This plate closes one side of a small tracked vehicle's welded hull and carries three wheel bearing housings; 120 are needed a year. With x from the middle axle and z from the floor, it meets a bent 4 mm belly sheet whose outer line runs (-390, 196), (-390, 110), (-344, 64), (324, 64), (370, 110), (370, 196) with 10 mm bends, and an 8 mm frame lying on z = 196. The housings are 58 mm in diameter at x = -294, 0 and 294, z = 135, each with an 88 mm flange outside and four M6 screws from inside on a 74 mm circle, at 45 degrees to x and z; a chain may pull one with 2,630 N, 43 mm inside the flange. Skid brackets outside need M5 screws at x = ±147 ± 9, z = 135 and 155, and an accessory needs two at x = -195 and -175, z = 188, in mud and rain.

The plate has to weld to its neighbours and hold screws that are driven from outside, where no nut can be reached once the hull is closed. I cut it by laser from 6 mm 5052-H32, which welds well and needs no bend here. Six millimetres give an M5 thread more than seven turns, so the bracket and accessory holes are simply tapped. They run through into the hull, so every M5 screw goes in with a sealing thread lock, and two short ones close the accessory's holes while it is off.

The outline follows the belly's outer line, so the plate covers the sheet's edge and leaves a corner to weld along.

The three housing openings are 58.4 mm, 0.2 mm clear all round. The M6 holes are 6.6 mm, as their threads are in the housings. A chain's 2,630 N at 43 mm makes 113 N m. Tipping about the flange's edge, the two far screws take it with about 800 N each, and the flange spreads it over the plate.

The model, in build123d:

```python
"""Hull side, drawn lying flat: x from the middle axle, y the height above the floor (the brief's z), z through the plate.
The 5 mm holes are M5 threads at their major diameter: cut them at 4.2 mm and tap them."""

import math
from build123d import *

HULL_REAR = -390
HULL_FRONT = 370
BELLY_Z, HULL_TOP, HULL_BEVEL = 64, 196, 46
BELLY_T = 4
BELLY_BEND = 6
SIDE_T = 6
SIDE_SCREWS = [(-195, 188), (-175, 188)]  # they close the threads for an accessory's bracket
SKID_TOP = 115
SKID_WALL_SCREWS = [(x, z) for x in (-9, 9) for z in (20, 40)]
AXLE_Z = 135
AXLE_PITCH = 294
AXLE_XS = {"rear": -AXLE_PITCH, "middle": 0, "front": AXLE_PITCH}
HOUSING_D = 58
HOUSING_PCD = 74
CLEAR = {3: 3.4, 4: 4.5, 5: 5.5, 6: 6.6, 8: 9}
Z = Vector(0, 0, 1)
ADD, CUT = Mode.ADD, Mode.SUBTRACT


def polar(r, degrees):
    return r * math.cos(math.radians(degrees)), r * math.sin(math.radians(degrees))


def circle_of(pcd, count, start=0):
    return [polar(pcd / 2, start + 360 * k / count) for k in range(count)]


def shifted(points, by):
    return [(x + by[0], y + by[1]) for x, y in points]


def level(points, z):
    return [(x, y, z) for x, y in points]


def outline(corners):
    """A sketch through corners (x, y) or (x, y, radius)."""
    with BuildSketch() as sketch:
        with BuildLine():
            Polyline(*[c[:2] for c in corners], close=True)
        make_face()
        for x, y, radius in (c for c in corners if len(c) > 2 and c[2]):
            fillet(sketch.vertices().sort_by_distance((x, y, 0))[0], radius)
    return sketch.sketch


def pad(corners, start, end, plane=Plane.XY, mode=ADD):
    """Extrudes an outline between two heights above a plane."""
    extrude(plane.offset(start) * outline(corners), end - start, dir=plane.z_dir, mode=mode)


def bosses(points, way, d, length, mode=ADD):
    with Locations(*[Plane(origin=p, z_dir=way).location for p in points]):
        Cylinder(d / 2, length, align=(Align.CENTER, Align.CENTER, Align.MIN), mode=mode)


def holes(points, way, d, depth):
    bosses(points, way, d, depth, CUT)


def through(points, d, thickness):
    holes(level(points, 0), Z, d, thickness)


def hull_section(inset=0, r=0):
    """The hull's side view from the top of the rear wall round to the top of the front wall."""
    k, knee = inset * math.tan(math.pi / 8), BELLY_Z + HULL_BEVEL
    return [(HULL_REAR + inset, HULL_TOP), (HULL_REAR + inset, knee + k, r), (HULL_REAR + HULL_BEVEL + k, BELLY_Z + inset, r),
            (HULL_FRONT - HULL_BEVEL - k, BELLY_Z + inset, r), (HULL_FRONT - inset, knee + k, r), (HULL_FRONT - inset, HULL_TOP)]


with BuildPart() as side:
    pad(hull_section(0, BELLY_BEND + BELLY_T), 0, SIDE_T)
    for x in AXLE_XS.values():
        through([(x, AXLE_Z)], HOUSING_D + 0.4, SIDE_T)
        through(shifted(circle_of(HOUSING_PCD, 4, 45), (x, AXLE_Z)), CLEAR[6], SIDE_T)
    for x in (-AXLE_PITCH / 2, AXLE_PITCH / 2):
        through(shifted(SKID_WALL_SCREWS, (x, SKID_TOP)), 5, SIDE_T)
    through(SIDE_SCREWS, 5, SIDE_T)

result = side.part
```
